We need the body that turns on a heavy robot's floor reducer and holds its shoulder; 150 a year, washed down. Datum: turning axis, z = 0 on the reducer's ring, x forward.

- Ring: 689.8 mm collar, M16 holes on 782 mm at 12° steps from 6°, none at 174° and 186°. Screws come from below. Peak torque 45 kNm.
- Shoulder axis: along y, at x 600, z 690.
- Near side, y −433: flange with 423.8 mm pilot, twelve M16 on 474 mm.
- Far side, y 80: reducer body 430 mm, sixteen M16 on 468 mm. At y 260: motor plate 579.8 mm, twelve M12 on 556 mm.
- Link arm: hub radius 305, between y −380 and −5, swinging 40° back to 107.5° forward. It brings 62 kNm and 32 kN.
- Balancing cylinder: eye 120 mm wide on a 60 mm pin at x −662, z 585, pulling 113 kN. Its accumulators are 344 mm wide.
- In the foot: two motors, 192 mm square, at x ±200, from z 70 to 365.
- End stops: 60 mm buffers on M12 studs, two for the link arm and two for the stop on the base.
- Fittings: a clamp for the 63.5 mm hose, on two M6 screws 94 mm apart; an M12 gauge cartridge that finds the link arm's zero, and a notch for the one on the base.

The piece has to grow from a round foot into two cheeks and a tail, with bored seats on three sides. That suits ductile iron, sand-cast round one core, with 26 mm walls, and milling only at the joints.

The link arm swings in a slot from y −390 to 40. The near cheek is 100 mm deep and the far one 240, since the far one holds the reducer and, outside it, the motor plate. The tail has two plates with long bosses that leave 122 mm for the cylinder's eye. Each boss bears on 124 mm of pin, so 113 kN presses at 113,000 / (2 × 124 × 60) = 7.6 MPa.

At the foot, 28 screws pass a 24 mm ring into nuts on top. A milled step beside the nuts stops them turning, so nobody has to hold them. Their friction, 28 × 120 kN × 0.15 × 0.391 m = 197 kNm, covers 45. Two holes low in the wall let wash water out.

The model, in CadQuery:

```python
"""Rotating column. Here z counts from the floor: the brief's z = 0, on the reducer's ring, is z = 410. A1 is the turning axis, A2 the shoulder's."""

import math
import cadquery as cq

A2_X, A2_Z = 600, 1100
STOCK = 4  # on cast faces that are machined
DRAFT = 1.5
LEAD_IN = 1
PITCH = {3: 0.5, 4: 0.7, 6: 1, 8: 1.25, 10: 1.5, 12: 1.75, 16: 2, 20: 2.5, 22: 1.5, 24: 2, 30: 2}  # ISO 261: coarse, and fine from M22
CLEARANCE = {3: 3.4, 4: 4.5, 6: 6.6, 8: 9, 10: 11, 12: 13.5, 16: 17.5, 20: 22, 30: 33}  # ISO 273 medium
DRAIN = 9  # drain, vent and filling holes, which also take the hold-down screws for milling


class Holes:
    """A pattern of holes; kind: plain, reamed, tapped (blind) or threaded (through)."""

    def __init__(self, plane, spots, d, depth, kind="plain"):
        self.plane, self.spots, self.d, self.depth, self.kind = plane, spots, d, depth, kind


class Seat:
    """A milled disc or ring; lead: the level of its lead-in."""

    def __init__(self, name, plane, outer, top, floor, lead=None, inner=0):
        self.name, self.plane, self.outer, self.inner = name, plane, outer, inner
        self.top, self.floor, self.lead = top, floor, lead


def near(y, x=0, z=0):
    return cq.Plane((x, y, z), (1, 0, 0), (0, -1, 0))


def far(y, x=0, z=0):
    return cq.Plane((x, y, z), (-1, 0, 0), (0, 1, 0))


def front(x, y=0, z=0):
    return cq.Plane((x, y, z), (0, 1, 0), (1, 0, 0))


def top(z, x=0, y=0):
    return cq.Plane((x, y, z), (1, 0, 0), (0, 0, 1))


def under(z, x=0, y=0):
    return cq.Plane((x, y, z), (-1, 0, 0), (0, 0, -1))


def slanted(x, y, z, angle):
    """A face square to the arm's plane that looks along angle, counted from +x toward +z."""
    out = polar(1, angle)
    return cq.Plane((x, y, z), (0, 1, 0), (out[0], 0, out[1]))


def drafted(plane, run):
    """Such a face on a drafted wall, so far toward the near side from where the draft starts."""
    return cq.Plane(plane.location * cq.Location((0, 0, 0), (0, 1, 0), -DRAFT) * cq.Location((-run, 0, 0)))


def polar(radius, angle, centre=(0, 0)):
    return centre[0] + radius * math.cos(math.radians(angle)), centre[1] + radius * math.sin(math.radians(angle))


def circle_of(diameter, count):
    """A bolt circle; it straddles the +x axis."""
    return [polar(diameter / 2, 180 / count + k * 360 / count) for k in range(count)]


def oblong(x0, x1, y0, y1, radius):
    return [(x0, y0, radius), (x1, y0, radius), (x1, y1, radius), (x0, y1, radius)]


def outline(points):
    """A polygon; a point with a third number is a corner of that radius."""
    area = sum(a[0] * b[1] - b[0] * a[1] for a, b in zip(points, [*points[1:], points[0]]))
    corners = [cq.Vector(p[0], p[1], 0) for p in (points if area > 0 else points[::-1])]
    sketch = cq.Sketch().face(cq.Wire.makePolygon(corners, close=True))
    for p in points:
        if len(p) > 2 and p[2]:
            sketch = sketch.reset().vertices(cq.NearestToPointSelector((p[0], p[1], 0))).fillet(p[2])
    return sketch.reset()


def spun(profile, plane=cq.Plane.XY()):
    """A body of revolution about the plane's normal; profile: (radius, height) points."""
    section = cq.Plane(plane.origin, plane.xDir, -plane.yDir)
    return cq.Workplane(section).placeSketch(outline(profile)).revolve(360, (0, 0), (0, 1))


def disc(plane, diameter, z0, z1):
    return cq.Workplane(plane).workplane(offset=z0).circle(diameter / 2).extrude(z1 - z0)


def prism(plane, points, height, draft=0):
    """An outline raised from the plane, with draft."""
    sketch = outline(points)
    if not draft:
        return cq.Workplane(plane).placeSketch(sketch).extrude(height)
    foot = sketch.faces().val().outerWire()
    head = foot.offset2D(-height * math.tan(math.radians(draft)), "intersection")[0]
    solid = cq.Solid.makeLoft([foot, head.moved(cq.Location((0, 0, height)))])
    return cq.Workplane(obj=solid.moved(plane.location))


def rib(points, y0, y1, edge=0):
    """An outline in the arm's plane, drafted both ways from y = 0, with its outer edges rounded."""
    halves = [prism(near(0), points, run, DRAFT) for run in (-y0, y1)]
    if edge:
        halves = [half.faces("<Y").edges().fillet(edge) for half in halves]
    return halves[0].union(halves[1].mirror("XZ"))


def drill(body, *patterns):
    """Feature: patterns of holes in the body."""
    for holes in patterns:
        r = holes.d / 2
        profile = [(0, 0), (r, 0), (r, -holes.depth)]
        if holes.kind == "tapped":
            pitch = PITCH[holes.d]
            core, end = r - pitch / 2, holes.depth + 3 * pitch
            profile += [(core, -holes.depth), (core, -end), (0, -end - 0.6 * core)]
        else:
            profile.append((0, -holes.depth - 0.6 * r))
        cutter = spun(profile).val()
        cutters = [cutter.moved(holes.plane.location * cq.Location((*spot, 0))) for spot in holes.spots]
        body = body.cut(cq.Workplane().newObject(cutters))
    return body


def mill(body, *seats):
    """Feature: faces, counterbores and pilots in the body."""
    for seat in seats:
        r, inner = seat.outer / 2, seat.inner / 2
        wall = [(r, seat.floor), (r, seat.top)]
        if seat.lead is not None:
            wall = [(r, seat.floor), (r, seat.lead - LEAD_IN), (r + LEAD_IN + seat.top - seat.lead, seat.top)]
        body = body.cut(spun([*wall, (inner, seat.top), (inner, seat.floor)], seat.plane))
    return body


def girth(row, wall=0):
    """The edges round a row. A row is (back x, z, front x, z, near y, far y, then length and depth of the back near, front near, front far and back far corner)."""
    bx, bz, fx, fz, y0, y1, *sizes = row
    chord = cq.Vector(fx - bx, 0, fz - bz)
    plane = cq.Plane((bx, 0, bz), chord, chord.cross(cq.Vector(0, 1, 0)))
    x0, x1, y0, y1 = wall, chord.Length - wall, y0 + wall, y1 - wall
    lean, bulge, quarters = math.tan(math.radians(DRAFT)), 0.5523, []
    for k, (x, y) in enumerate(((x0, y0), (x1, y0), (x1, y1), (x0, y1))):
        inward, across = (1 if x == x0 else -1), (1 if y == y0 else -1)
        a, b = max(sizes[2 * k] - wall, 8), max(sizes[2 * k + 1] - wall, 8)
        side = x + inward * lean * abs(y + across * b)
        quarter = [
            (x, 0),
            (side, y + across * b),
            (side + inward * lean * b * bulge, y + across * b * (1 - bulge)),
            (side + inward * a * (1 - bulge), y),
            (side + inward * a, y),
        ]
        quarters.append(quarter if k % 2 == 0 else quarter[::-1])
    edges = []
    for first, second in (quarters[:2], quarters[2:]):
        for points in (first[:2], first[1:], [first[-1], second[0]], second[:4], second[3:]):
            edges.append(cq.Edge.makeBezier([plane.toWorldCoords(p) for p in points]))
    return edges


def between(rows, count):
    """Rows at even steps, on curves that pass through the given ones and never overshoot them."""
    steps = [math.dist(a[:4], b[:4]) for a, b in zip(rows, rows[1:])]
    rates = [[(v - u) / h for u, v in zip(a, b)] for a, b, h in zip(rows, rows[1:], steps)]
    slopes = [rates[0], *([2 * p * q / (p + q) if p * q > 0 else 0 for p, q in zip(a, b)] for a, b in zip(rates, rates[1:])), rates[-1]]
    result = []
    for i in range(count):
        s, k = i * sum(steps) / (count - 1), 0
        while k < len(steps) - 1 and s > steps[k]:
            s, k = s - steps[k], k + 1
        t, h = s / steps[k], steps[k]
        result.append([(1 + 2 * t) * (1 - t) ** 2 * a + t * (1 - t) ** 2 * h * p + t * t * (3 - 2 * t) * b + t * t * (t - 1) * h * q for a, b, p, q in zip(rows[k], rows[k + 1], slopes[k], slopes[k + 1])])
    return result


def lofted(rows, wall=0):
    """The outer body, or with a wall the room inside it."""
    wires = [cq.Wire.assembleEdges(girth(row, wall)) for row in between(rows, 14)]
    return cq.Workplane(obj=cq.Solid.makeLoft(wires))


def round_end(row):
    """The half barrel that closes a loft at this row."""
    edges = girth(row)
    centre = cq.Vector((row[0] + row[2]) / 2, 0, (row[1] + row[3]) / 2)
    a, b = centre + cq.Vector(0, row[4], 0), centre + cq.Vector(0, row[5], 0)
    half = [
        cq.Edge.makeLine(a, edges[3].startPoint()),
        *edges[3:7],
        cq.Edge.makeLine(edges[6].endPoint(), b),
        cq.Edge.makeLine(b, a),
    ]
    face = cq.Face.makeFromWires(cq.Wire.assembleEdges(half))
    return cq.Workplane(obj=cq.Solid.revolve(face, 180, centre, centre - cq.Vector(0, 1, 0)))


class Reducer:
    def __init__(self, body, flange, flange_from, flange_to, case_spots):
        self.body, self.flange, self.case_spots = body, flange, case_spots
        self.flange_from, self.flange_to = flange_from, flange_to


A1_CIRCLE = 782
A1_GEAR = Reducer(660, 816, 214, 240, [p for p in circle_of(A1_CIRCLE, 30) if p[0] > -385])
FAR_GEAR = Reducer(430, 500, 95, 135, circle_of(468, 16))
BUFFER = (60, 40, 12)
CLAMP_SPOTS = [(-47, 0), (47, 0)]
CLAMP_PAD = oblong(-64, 64, -20, 20, 12)
GAUGE_THREAD = 12
DECK = 170
A1_GAUGE = front(484, 0, 572)
RING_FACE, RING_THICK, RING_NUT = DECK + A1_GEAR.flange_to, 24, (16, 24, 14.8)  # ISO 4032: thread, flats, height
COLUMN_RADIUS, COLUMN_PILOT, COLUMN_WALL = 372, 690, 26
CHEEK_RADIUS, NEAR_CHEEK, NEAR_CHEEK_INSIDE, FAR_CHEEK_INSIDE, FAR_CHEEK = 310, -490, -390, 40, 280
SHOULDER = (A2_X, A2_Z)
COLUMN_ROWS = [
    (-COLUMN_RADIUS, 425, COLUMN_RADIUS, 425, -COLUMN_RADIUS, COLUMN_RADIUS, 364, 364, 364, 364, 364, 364, 364, 364),
    (-COLUMN_RADIUS, 530, COLUMN_RADIUS, 495, -COLUMN_RADIUS, COLUMN_RADIUS, 362, 362, 362, 362, 362, 362, 362, 362),
    (-COLUMN_RADIUS, 655, 376, 560, -384, 368, 360, 366, 360, 366, 350, 350, 360, 350),
    (-362, 800, 408, 618, -430, 345, 360, 400, 370, 395, 300, 290, 350, 315),
    (-305, 955, 470, 657, -475, 312, 345, 420, 385, 365, 200, 200, 320, 270),
    (-150, 1085, 545, 695, NEAR_CHEEK, 288, 270, 360, 320, 250, 110, 110, 240, 230),
    (60, 1200, 630, 742, NEAR_CHEEK, FAR_CHEEK, 160, 220, 180, 140, 50, 50, 130, 130),
    (265, 1295, 700, 792, NEAR_CHEEK, FAR_CHEEK, 70, 100, 70, 65, 18, 18, 40, 40),
    (*polar(CHEEK_RADIUS, 120, SHOULDER), *polar(CHEEK_RADIUS, -60, SHOULDER), NEAR_CHEEK, FAR_CHEEK, 30, 40, 30, 40, 8, 8, 8, 8),
]
TAIL_HALF, TAIL_GAP, KEEL_HALF = 220, 185, 45
TAIL_PIVOT, PIVOT_PIN, PIVOT_BOSS = (-662, 995), 60, 61
TAIL = [(110, 1142), (-400, 1067, 1500), (-764, 1102, 95), (-752, 924, 110), (-544, 748, 250), (-544, 452, 25), (-200, 452)]
TAIL_SCOOP = [(KEEL_HALF, 330), (KEEL_HALF, 615, 130), (TAIL_HALF + 30, 790), (TAIL_HALF + 30, 330)]  # the keel's flank, at the tail's rear
TAIL_PAD = oblong(-704, -616, 1060, 1112, 6)
TAIL_ROOM = [(-820, 1300), (-820, 800), (-668, 800), (-618, 852, 10), (-526, 775, 80), (-200, 735), (-200, 900), (160, 900), (160, 1300)]
KEEL_ROOM = [(-20, 610, 15), (20, 610, 15), (165, 770), (165, 830), (-165, 830), (-165, 770)]
KEEL_SLOT = [(-486, 478, 10), (-300, 478), (-300, 640), (-512, 640), (-512, 560, 10), (-486, 535, 10)]
TAIL_WINDOW = [(-636, 916, 11), (-326, 906, 14), (-348, 823, 14), (-478, 847, 250)]
CHEEK_WINDOW = [(-125, 800, 58), (5, 1010, 350), (250, 1132, 32), (305, 895, 60), (110, 812, 450)]
ACCESS_HOLE = (343, 912)
LINK_SLOT = [(140, 1500), (140, 880), (400, 850), (560, 778), (610, 761), (644, 761), (702, 746), (720, 640), (1000, 640), (1000, 1500)]
SADDLE = [(428, 732, 4), (450, 686), (701, 686, 6), (674, 767), (560, 767), (480, 784, 4)]  # carries the buffers of A2
SADDLE_ROOMS = [oblong(498, 640, -128, -67, 15), oblong(570, 640, -42, 6, 15)]
HOSE_TROUGH = -45  # beyond this y the saddle leaves the floor free for the hose
COLUMN_CLAMP = slanted(489, 22, 698, 122)  # keeps the hose under the rod eye's path
COVER_DIAMETER, COVER_THICK, RIM_THICK, FLANGE_PILOT = 524, 22, 35, 424
NEAR_SEAT = NEAR_CHEEK + COVER_THICK + RIM_THICK
FAR_OUTPUT = -15
FAR_SEAT, A2_PLATE_SEAT, A2_PLATE = FAR_OUTPUT + FAR_GEAR.flange_from, FAR_CHEEK - 20, 580
FAR_CASE_PLAY = 1
GEAR_WELL = 528  # cast room round a main reducer's flange
RIM_SPOTS, A2_PLATE_SPOTS = circle_of(474, 12), circle_of(556, 12)
A2_BUFFERS = [drafted(slanted(689, 0, 722, math.degrees(math.atan2(26, 78))), 100), slanted(454, -85, 758, 135)]
A1_BUFFERS = [near(-KEEL_HALF, -505, 495), far(KEEL_HALF, -505, 495)]
A1_GAUGE_LUG = [(360, 474), (447, 492, 8), (447, 594, 8), (400, 618), (360, 618)]
A1_NOTCH = Holes(front(447 + 1, 0, A1_GAUGE.origin.z), [(0, 0)], 6, 2)  # the V that a gauge cartridge's pin drops into
A2_GAUGE_RADIUS = 328
GAUGE_LUG, A2_GAUGE = oblong(557, 643, 1380, 1454, 28), near(-417, A2_X, A2_Z + A2_GAUGE_RADIUS)
COLUMN_NEAR_SEATS = [
    Seat("cover recess", near(NEAR_SEAT, *SHOULDER), COVER_DIAMETER + 2, COVER_THICK + RIM_THICK + 1, 0),
    Seat("flange pilot", near(NEAR_SEAT, *SHOULDER), FLANGE_PILOT, 0, NEAR_SEAT - NEAR_CHEEK_INSIDE - 1, 0),
]
COLUMN_FAR_SEATS = [
    Seat("motor plate recess", far(A2_PLATE_SEAT, *SHOULDER), A2_PLATE, FAR_CHEEK - A2_PLATE_SEAT + 1, 0, FAR_CHEEK - A2_PLATE_SEAT),
    Seat("reducer seat", far(FAR_SEAT, *SHOULDER), FAR_GEAR.flange + 4, STOCK + 1, 0),
    Seat("reducer pilot", far(FAR_SEAT, *SHOULDER), FAR_GEAR.body + FAR_CASE_PLAY, 0, FAR_CHEEK_INSIDE - FAR_SEAT - 1, 0),
]
COLUMN_FOOT_SEATS = [
    Seat("ring face", under(RING_FACE), A1_GEAR.flange + 10, STOCK + 1, 0),
    Seat("ring pilot", under(RING_FACE), COLUMN_PILOT, 0, -32, 0),
]
RING_SHELF = Seat("ring shelf", top(RING_FACE + RING_THICK), A1_GEAR.flange + 10, 10, 0, inner=A1_CIRCLE - RING_NUT[1] - 1)  # its step keeps the nuts from turning
COLUMN_DRAINS = [
    Holes(under(600), [(430, -90), (430, 90), (-505, -230), (-505, -170)], DRAIN, 125),
    Holes(far(FAR_CHEEK + 4, *ACCESS_HOLE), circle_of(40, 3), DRAIN, 40),
    Holes(A1_BUFFERS[0], [(0, 0)], DRAIN, 2 * KEEL_HALF),
]
COLUMN_BORES = [Holes(near(NEAR_CHEEK - 1), [ACCESS_HOLE], 70, 110), Holes(near(-TAIL_GAP), [TAIL_PIVOT], PIVOT_PIN, 2 * TAIL_GAP + 2, "reamed")]
COLUMN_HOLES = [
    Holes(under(RING_FACE), [(-x, y) for x, y in A1_GEAR.case_spots], CLEARANCE[16], RING_THICK + 1),
    Holes(near(NEAR_SEAT, *SHOULDER), RIM_SPOTS, 16, 48, "threaded"),
    Holes(far(FAR_SEAT, *SHOULDER), FAR_GEAR.case_spots, 16, 45, "threaded"),
    Holes(far(A2_PLATE_SEAT, *SHOULDER), A2_PLATE_SPOTS, 12, 26, "tapped"),
    *(Holes(face, [(0, 0)], BUFFER[2], 24, "tapped") for face in (*A1_BUFFERS, *A2_BUFFERS)),
    Holes(A2_GAUGE, [(0, 0)], GAUGE_THREAD, 32, "threaded"),
    A1_NOTCH,
    Holes(COLUMN_CLAMP, CLAMP_SPOTS, 6, 12, "tapped"),
    *(Holes(cq.Plane((*polar(COLUMN_RADIUS + 4, angle), 452), (0, 0, 1), (*polar(1, angle), 0)), [(0, 0)], DRAIN, COLUMN_WALL + 6) for angle in (54, 126)),  # wash water's way out
]


def slant_along_tail(points):
    """A cross section at the tail's rear, swept forward and down along its crease."""
    face = outline(points).faces().val().moved(front(-600).location)
    return cq.Workplane(obj=cq.Solid.extrudeLinear(face, cq.Vector(1, 0, -0.22) * 620))


def cheek_windows():
    """Drafted pockets through both cheeks and both tail plates."""
    tail_window = prism(near(-TAIL_GAP + 4), TAIL_WINDOW, 60, -5)
    return [
        prism(near(-260), CHEEK_WINDOW, 260, -2),
        prism(near(-190), CHEEK_WINDOW, 200, -2).mirror("XZ"),
        tail_window,
        tail_window.mirror("XZ"),
        *(spun([(0, 0), (48, 0, 4), (52, 40), (0, 40)], face) for face in (near(-TAIL_GAP, *TAIL_PIVOT), far(TAIL_GAP, *TAIL_PIVOT))),
    ]


def column_outside():
    scoop = slant_along_tail(TAIL_SCOOP)
    tail = rib(TAIL, -TAIL_HALF, TAIL_HALF, 14).cut(scoop).cut(scoop.mirror("XZ"))
    shelf = RING_FACE + RING_THICK
    foot = spun([(0, RING_FACE - STOCK), (A1_GEAR.flange / 2, RING_FACE - STOCK), (A1_GEAR.flange / 2, shelf + 2), (COLUMN_RADIUS - 10, shelf + 11), (0, shelf + 11)])
    body = (
        lofted(COLUMN_ROWS)
        .union(round_end(COLUMN_ROWS[-1]))
        .union(foot)
        .union(tail)
        .union(rib(SADDLE, -150, 30))
        .union(rib(GAUGE_LUG, A2_GAUGE.origin.y, 5, 4))
        .union(rib(A1_GAUGE_LUG, -20, 20, 3))
        .union(rib(TAIL_PAD, 6 - TAIL_HALF, TAIL_HALF - 6, 3))
    )
    for window in cheek_windows():
        body = body.cut(window)
    return body


def column_core():
    """The hollow, the slots for link arm and counterbalance, and the cored seats."""
    keel_room = slant_along_tail(KEEL_ROOM).intersect(prism(top(500), oblong(-515, -100, -200, 200, 0), 400))
    boss = [(0, PIVOT_BOSS), (64, PIVOT_BOSS, 6), (74, TAIL_GAP + 5), (0, TAIL_GAP + 5)]
    cover, pilot = COVER_DIAMETER / 2 - STOCK, FLANGE_PILOT / 2 - STOCK
    near_seat = spun([(0, -60), (pilot, -60), (pilot, STOCK), (cover, STOCK), (cover, 70), (0, 70)], near(NEAR_SEAT, *SHOULDER))
    pilot = FAR_GEAR.body / 2 - STOCK
    far_seat = spun([(0, -60), (pilot, -60), (pilot, STOCK), (GEAR_WELL / 2, STOCK, 6), (GEAR_WELL / 2, 215), (0, 215)], far(FAR_SEAT, *SHOULDER))
    return (
        lofted(COLUMN_ROWS, COLUMN_WALL)
        .union(prism(near(TAIL_GAP), TAIL_ROOM, 2 * TAIL_GAP))
        .union(keel_room)
        .cut(disc(near(0, *SHOULDER), 580, -NEAR_CHEEK_INSIDE, -NEAR_CHEEK))
        .cut(disc(far(0, *SHOULDER), 584, FAR_CHEEK_INSIDE, FAR_CHEEK))
        .cut(spun(boss, near(0, *TAIL_PIVOT)))
        .cut(spun(boss, far(0, *TAIL_PIVOT)))
        .cut(prism(near(HOSE_TROUGH), SADDLE, 150 + HOSE_TROUGH))
        .cut(prism(COLUMN_CLAMP, CLAMP_PAD, -24))
        .union(prism(near(FAR_CHEEK_INSIDE), LINK_SLOT, FAR_CHEEK_INSIDE - NEAR_CHEEK_INSIDE))
        .union(prism(top(712), SADDLE_ROOMS[0], 90))
        .union(prism(top(712), SADDLE_ROOMS[1], 90))
        .union(prism(near(18), KEEL_SLOT, 36))
        .union(disc(near(0, *TAIL_PIVOT), 32, -TAIL_GAP, TAIL_GAP))
        .cut(disc(top(RING_FACE), 760, -STOCK, 30))
        .union(disc(top(RING_FACE), COLUMN_PILOT - 2 * STOCK, -STOCK, 40))
        .union(near_seat)
        .union(far_seat)
    )


def make_column():
    column = column_outside().cut(column_core())
    column = mill(column, *COLUMN_NEAR_SEATS, *COLUMN_FAR_SEATS, *COLUMN_FOOT_SEATS, RING_SHELF)
    return drill(column, *COLUMN_DRAINS, *COLUMN_BORES, *COLUMN_HOLES)


result = make_column()
```
